When a new strip enters a stamping die, only part of the sprung stripper's pad has metal under it, and four blocks near the stripper's corners must then keep it from tilting. Each is fixed under the stripper plate, which has an M8 thread 18 mm deep on the block's axis, and lands on the flat, hardened die face; the pad reaches 19.55 mm below the same plate and the strip is 1.5 mm thick, and with a full strip the blocks must clear the die by no more than 0.1 mm without ever taking the clamping force. With no strip at all the four share 24.1 kN of spring force, 6.0 kN each, up to 100 times a minute; a 40 mm circle is free round each axis, and 80 blocks a year are needed.

Pad and strip together are 19.55 + 1.5 = 21.05 mm high. A block of 21 mm therefore hangs 0.05 mm clear over a full strip, and the pad does all the clamping. Where the strip is missing, the stripper can sink only by that 0.05 mm before a block lands.

The four are turned from C45 bar and ground as a set, because a difference in height between them would tilt the stripper.

One M8 screw holds each block from below. Its head must never touch the die, so it sits in a 15 mm counterbore 14 mm deep, 6 mm inside the face. That leaves 7 mm of block under the head, and a 20 mm screw puts 13 mm of thread into the stripper plate.

The counterbore also makes the landing face a ring. With a 25 mm block and 1 mm chamfers it measures 239 mm²: 6,000 / 239 = 25 MPa, low for C45.

CAD program (CadQuery, mm):

```python
"""Balance block. Holds the stripper level where no strip lies under its pad, at a strip's first and last hits."""

import cadquery as cq

CLEAR = {8: 9, 10: 11, 12: 13.5}
CBORE = {8: 15, 10: 18, 12: 20}
CBORE_DEPTH = 14
EDGE = 1  # chamfer on plates and turned ends
DIE_GAP = 21
BALANCE_D = 25

block = (
    cq.Workplane("XY")
    .circle(BALANCE_D / 2)
    .extrude(DIE_GAP)
    .faces("<Z or >Z")
    .edges()
    .chamfer(EDGE)
    .faces("<Z")
    .workplane(origin=(0, 0, 0))
    .cboreHole(CLEAR[8], CBORE[8], CBORE_DEPTH)
)

result = block
```
